This arm throws a 2.2 g ball out of a sliding cup at about 1 m/s, then hits a fixed stop. Datum: the shoulder's axis in the plane of the throw, with the arm raised.

- Ball: centre 30.0 mm left and 16.1 mm up. It must leave square to the cup's base.
- Cup: its block is 10.4 mm long with a way of 5.3 × 6.3 mm, and seats the ball about 13.5 mm above the middle of that way. It needs seven settings, 1 mm apart, held by a springy pip above the way, 4.2 mm from the block's middle toward the shoulder. It must not slide off.
- Axle: 5 mm with a flat 1.9 mm below its axis, coming from the rear to 0.5 mm behind the plane. A leaf's hub starts 6.5 mm behind.
- Stop: touches from above, 48.4 mm left and 13.7 mm up, with its face at 27°.

The stop takes about 5 mJ a throw. Yearly need: 100.

A ball on a swinging arm leaves at right angles to its line from the shoulder, here 28° above level. So the forearm rises at 27°, within about 1° of that line. It runs 12.8 mm below the shoulder, and the cup's 13.5 mm makes up for that. This puts an elbow in the arm, 21.5 mm from the shoulder.

The bar is 5 × 6 mm and slides in the cup's way. If the stop brings it to rest within 1 mm, 5 mJ means about 10 N. At the elbow that is 10 × 32 / 30 = 11 MPa, acceptable for solid PLA; the blow is still to be tested.

Seven V notches, 0.5 mm deep, take the pip. A lug at the inner end and a hole for a 2 mm pin at the outer end limit the cup to 3 mm each way. The 12 mm boss has a flatted blind bore. Lug, pin hole and boss all face the rear, so the arm prints on its flat front without support.

The model, in CadQuery:

```python
"""Throwing arm. Origin on the shoulder's axis, in the plane of the throw."""

from math import cos, radians, sin, sqrt
import cadquery as cq

play = 0.3  # each side of what slides, and endways on what turns
glue = 0.1  # each side of a glued spigot, and on the diameter of a glued pin
lead_in = 0.4
throw_y = -21.5  # the plane of the throw
axle_d = 5
axle_flat = 1.9
axle_from = -21
boss_d = 12
bearing_front = -9.9
arm_t, arm_w, upper_arm, upper_arm_angle, forearm, forearm_angle = 5, 6, 21.5, 9.5, 33.2, 27
notches = 7
notch_pitch = 1
notch_w = 0.95
notch_depth = 0.5
cup_at = 16.8
cup_wall = 1.5
block_l = 10.4
stop_pin_d, stop_pin_l, stop_pin_proud = 2, 6, 2
sprig_t = 4.8
sprig_y = bearing_front - play - sprig_t


def polar(r, angle, centre=(0, 0)):
    return centre[0] + r * cos(radians(angle)), centre[1] + r * sin(radians(angle))


def front(y):
    """A workplane seen from the front: x across, z up, extruding forward."""
    return cq.Workplane("XZ", origin=(0, y, 0))


def flatted(workplane, d, flat, gap=0):
    """A round section with a keying flat underneath, larger all round by the gap."""
    r, low = d / 2 + gap, -flat - gap
    across = sqrt(r**2 - low**2)
    return workplane.moveTo(-across, low).threePointArc((0, r), (across, low)).close()


elbow = polar(upper_arm, 180 + upper_arm_angle)
cup_travel = (notches - 1) * notch_pitch / 2
pip_x = block_l / 2 - 1


def on_forearm(along, above):
    """From the shoulder, a point so far out along the forearm and so far above its middle."""
    return polar(above, 90 - forearm_angle, polar(along, 180 - forearm_angle, elbow))


half = arm_w / 2
mitre = half / cos(radians((forearm_angle + upper_arm_angle) / 2))
knee = 90 - (forearm_angle - upper_arm_angle) / 2
bar = (
    front(0)
    .polyline([
        polar(half, 90 + upper_arm_angle),
        polar(mitre, knee, elbow),
        on_forearm(forearm, half),
        on_forearm(forearm, -half),
        polar(-mitre, knee, elbow),
        polar(-half, 90 + upper_arm_angle),
    ])
    .close()
    .extrude(arm_t / 2, both=True)
    .edges("|Y")
    .filter(lambda e: e.Center().x < -upper_arm / 2)
    .fillet(0.6)
)
boss_end = sprig_y - throw_y
boss = front(boss_end).circle(boss_d / 2).extrude(boss_end + arm_t / 2)
arm = bar.union(boss).faces("<Y").edges().chamfer(lead_in)
arm = arm.cut(flatted(front(boss_end), axle_d, axle_flat, glue).extrude(sprig_y - axle_from))

# Notches of the cup's detent, its inner stop and the hole for its outer one
x, z = on_forearm(cup_at, 0)
along_x, along_z = polar(1, -forearm_angle)
seat = cq.Plane(origin=(x, 0, z), xDir=(along_x, 0, along_z), normal=(0, -1, 0))
detent = cq.Workplane(seat)
for i in range(notches):
    notch_x = pip_x - cup_travel + i * notch_pitch
    detent = detent.polyline([
        (notch_x - notch_w / 2, half),
        (notch_x, half - notch_depth),
        (notch_x + notch_w / 2, half),
    ]).close()
arm = arm.cut(detent.extrude(arm_t / 2, both=True))

inner_stop = (
    cq.Workplane(seat)
    .workplane(offset=-arm_t / 2)
    .center(block_l / 2 + cup_travel + 1, 0)
    .rect(2, arm_w - 2)
    .extrude(-cup_wall)
)
stop_pin_hole = (
    cq.Workplane(seat)
    .workplane(offset=-arm_t / 2 - stop_pin_proud)
    .center(-block_l / 2 - cup_travel - stop_pin_d / 2, 0)
    .circle((stop_pin_d + glue) / 2)
    .extrude(stop_pin_l)
)
result = arm.union(inner_stop).cut(stop_pin_hole)
```
